- Two of these, side by side, pull a clamp's cam shut; 6,000 a year.
- Datum: the cam-end pin, 7.8 mm in diameter. The upper pin, 9.8 mm, is 74.7 mm along +y.
- Pull: up to 4.6 kN per link.
- Spring: a 4 mm spring pin ties both links at (15.5, −10) and carries a spring.
- Lock: with the jaw open, a crank in the same plane turns about (27.5, 42.6). Its lobe, radius 11.5 mm, is centred at (26.5, 31.1). The link must seat it 8 degrees past its dead centre and stop it there.
- Cam hub: 19 mm across, at (−18.6, 5.6) with the jaw open.
- Thickness available: 6 mm.
- Greased pivots, outdoors.

All the work lies in one plane, so the link is a flat profile, laser cut from 5 mm 42CrMo4. The bores are drilled, and it is then hardened and tempered to 38 HRC.

The strap is 17.5 mm wide, which leaves 0.4 mm to the cam's hub with the jaw open. Its weakest section is beside the 10 mm upper bore: 4,630/(7.5 × 5) = 123 MPa.

A heel on the right carries the spring's pin and the lobe's seat. The seat is a flat ramp with a shoulder square to it. The ramp's normal is turned 8 degrees from the crank's arm, so the load on it pushes the lobe on against the shoulder. The corner between them has a 9 mm radius, smaller than the lobe's, so the lobe rests on the flats.

The part in CadQuery (millimetres):

```python
"""Link."""

from math import acos, asin, atan2, cos, degrees, radians, sin
import cadquery as cq

PLAY = 0.1
PIVOT = cq.Vector(21.5, 11)
SHAFT = cq.Vector(40.5, 67)
SHACKLE, PIN_D = cq.Vector(0, 96), 10  # the upper pin's place in the clamp, and its bore
SPACERS = [cq.Vector(side * 28, 93) for side in (-1, 1)]
SPACER_D = 16
CAM_ARM = cq.Vector(9.5, 17)  # to the link pin; it gains leverage on thick plates
CAM_OPEN = 45
LINK_T = 5
LINK_W = 17.5
LINK_SEAT_D = 8
HEEL_TIP = (35, 11, 10)  # the heel stands out at the body's right edge
HEEL, HEEL_FOOT = (15.5, -10), [(-LINK_W / 2, -6.5, 8.5), (17, -15, 4)]  # the spring's pin, and the edge below it
RAMP_L, RAMP_R, SHOULDER_H, SEAT_R, NECK = 7.5, 2, 2, 9, 46  # the lobe's seat
LOBE_L = 11.5
LOBE_R = 11.5
THROW, PAST_CENTRE = 150, 8  # degrees
HEEL_PIN = (4, 24, 0.8)


def polar(radius, angle):
    return cq.Vector(radius * cos(radians(angle)), radius * sin(radians(angle)))


def place(at, angle):
    return cq.Location(at, cq.Vector(0, 0, 1), angle)


def link_place(cam_angle):
    """Where the links lie when the cam has opened by so many degrees."""
    pin = cq.Vector(*(place(PIVOT, -cam_angle) * cq.Location(CAM_ARM)).toTuple()[0])
    return place(pin, degrees(asin(pin.x / LINK_L)))


LINK_L = (SHACKLE - PIVOT - CAM_ARM).Length
STOP = SPACERS[1] - SHAFT  # when the lock is shut, the lobes rest on the right spacer
LOBE_SHUT = degrees(atan2(STOP.y, STOP.x) - acos((STOP.Length**2 + LOBE_L**2 - (LOBE_R + (SPACER_D - PLAY) / 2) ** 2) / (2 * STOP.Length * LOBE_L)))


def plate(corners, thickness):
    body = cq.Workplane("XY").polyline([c[:2] for c in corners]).close().extrude(thickness)
    for x, y, radius in corners:
        body = body.edges("|Z").edges(cq.selectors.NearestToPointSelector((x, y, thickness / 2))).fillet(radius)
    return body


def link_corners():
    """When the lock is open the lobe sits in the square seat between ramp and shoulder, past its dead centre."""
    lobe = LOBE_SHUT - THROW
    seat = link_place(CAM_OPEN).inverse * place(SHAFT + polar(LOBE_L, lobe), lobe + PAST_CENTRE + 90)
    ramp, corner, shoulder = [(seat * cq.Location(cq.Vector(*p))).toTuple()[0][:2]
                              for p in ((RAMP_L, -LOBE_R), (-LOBE_R, -LOBE_R), (-LOBE_R, SHOULDER_H))]
    half = LINK_W / 2
    end_r = half - 0.05
    return [*HEEL_FOOT, HEEL_TIP, (*ramp, RAMP_R), (*corner, SEAT_R), (*shoulder, SHOULDER_H),
            (half, NECK, half), (half, LINK_L + half, end_r), (-half, LINK_L + half, end_r)]


LINK_HOLES = [((0, 0), LINK_SEAT_D), ((0, LINK_L), PIN_D), (HEEL, HEEL_PIN[0])]

link = plate(link_corners(), LINK_T)
for at, d in LINK_HOLES:
    link = link.faces(">Z").workplane(origin=(0, 0, 0)).pushPoints([at]).hole(d)

result = link
```
